In a hopper, a cleated belt climbs at 45 degrees out of a well of loose parts. The well's side plates are 120 mm apart inside, but the funnel above and the belt's bed are 108 wide. Fill the step on each side, so nothing lodges there; one piece for both sides would be best.

From the tail roller's axis: the side plates' top is 69 mm above, the front plate's inner face 165 in front, and the funnel's sides end 18 behind. The well's floor falls from 73 above at 162 in front to 6.5 above at 37 in front, and the liner must reach below it. Along the belt, the side plate's edge is 33 mm above the rollers' centreline, and carries a guide wall from 71 on. The bed is held by M5 screws at 60 and 130, 19.8 above that line. The rollers are 112 long, and their rims, 54 across like the belt between them, reach 2 mm into the step on each side; the head roller is at 296. A 14 mm hole in the side plate, 17 in front and 39 above, must be shut. 120 a year.

The step is 60 - 54 = 6 mm, so the liner is 6 mm aluminium plate, laser-cut to the shape of the well and the belt's run. It lies between side plate and bed, and the bed's own M5 screws clamp it through two 5.5 mm holes. It has no countersinks or bends, so the same piece fits left and right.

A round cut of 28 mm radius clears the tail roller and its belt by 1 mm. At the upper end the liner stops at 260 mm along the belt, 9 mm short of the head roller's belt.

Its upper edges stay 0.3 mm below those of the side plate, so that funnel and guides seat on the plate and not on the liner. A small ear rises just behind the funnel's side, and closes the corner between it and the guide. The body of the liner covers the 14 mm hole.

CAD program (CadQuery, mm):

```python
"""Well liner. Clamped between side plate and bed. It makes the well flush with the funnel's throat and the guides, and shuts the 14 mm hole in the side plate. One face lies on x = 0; the tail roller's axis is at y = 0, z = 221"""

import math

import cadquery as cq

CLEARANCE = {3: 3.4, 4: 4.5, 5: 5.5, 6: 6.6, 8: 9}
SHEET = 1.5
SIDE_GAP = 120
SIDE_T = 20
SIDE_TOP = 290
SIDE_FRONT = -185
TAIL_Z = 221
INCLINE = 45
ROLLER_D = 50
BOOM_W = 66
CONVEYOR_T = 2
BED_SCREW_S = (60, 130)
MOUTH_Y = (-352, 18)
THROAT_W = 108
GUIDE_TOP = 470
BED_S, LINER_PLAY = (40, 260), 0.3

COS, SIN = math.cos(math.radians(INCLINE)), math.sin(math.radians(INCLINE))
SIDE_IN = SIDE_GAP / 2
BED_Z = (ROLLER_D / 2 - 10.2, ROLLER_D / 2 - 0.2)


def on_boom(s, n):
    """(y, z) of a point s up the belt and n square to it."""
    return s * COS - n * SIN, TAIL_Z + s * SIN + n * COS


def along_boom(y, z):
    return y * COS + (z - TAIL_Z) * SIN, (z - TAIL_Z) * COS - y * SIN


BED_SCREWS = [on_boom(s, sum(BED_Z) / 2) for s in BED_SCREW_S]
GUIDE_PEAK, GUIDE_ROOT = along_boom(MOUTH_Y[1] + SHEET + 0.5, GUIDE_TOP), BOOM_W / 2 + 10
GUIDE_START = GUIDE_PEAK[0] - (GUIDE_PEAK[1] - GUIDE_ROOT)

t, top, edge, front, back = SIDE_IN - THROAT_W / 2, SIDE_TOP - LINER_PLAY, BOOM_W / 2 - LINER_PLAY, SIDE_FRONT + SIDE_T + 1, MOUTH_Y[1] + LINER_PLAY
ear = GUIDE_START - 2 * LINER_PLAY
peak = on_boom(ear, edge)[1] + on_boom(ear, edge)[0] - back
profile = [(front, top), (front, top - 10), (-20, TAIL_Z - 11), on_boom(0, 10), on_boom(BED_S[1], 10), on_boom(BED_S[1], edge), on_boom(ear, edge), (back, peak), (back, top)]

roller = cq.Workplane("YZ").center(0, TAIL_Z).circle(ROLLER_D / 2 + CONVEYOR_T + 1).extrude(t)
screws = cq.Workplane("YZ").pushPoints(BED_SCREWS).circle(CLEARANCE[5] / 2).extrude(t)
liner = cq.Workplane("YZ").polyline(profile).close().extrude(t).cut(roller).cut(screws)

result = liner
```
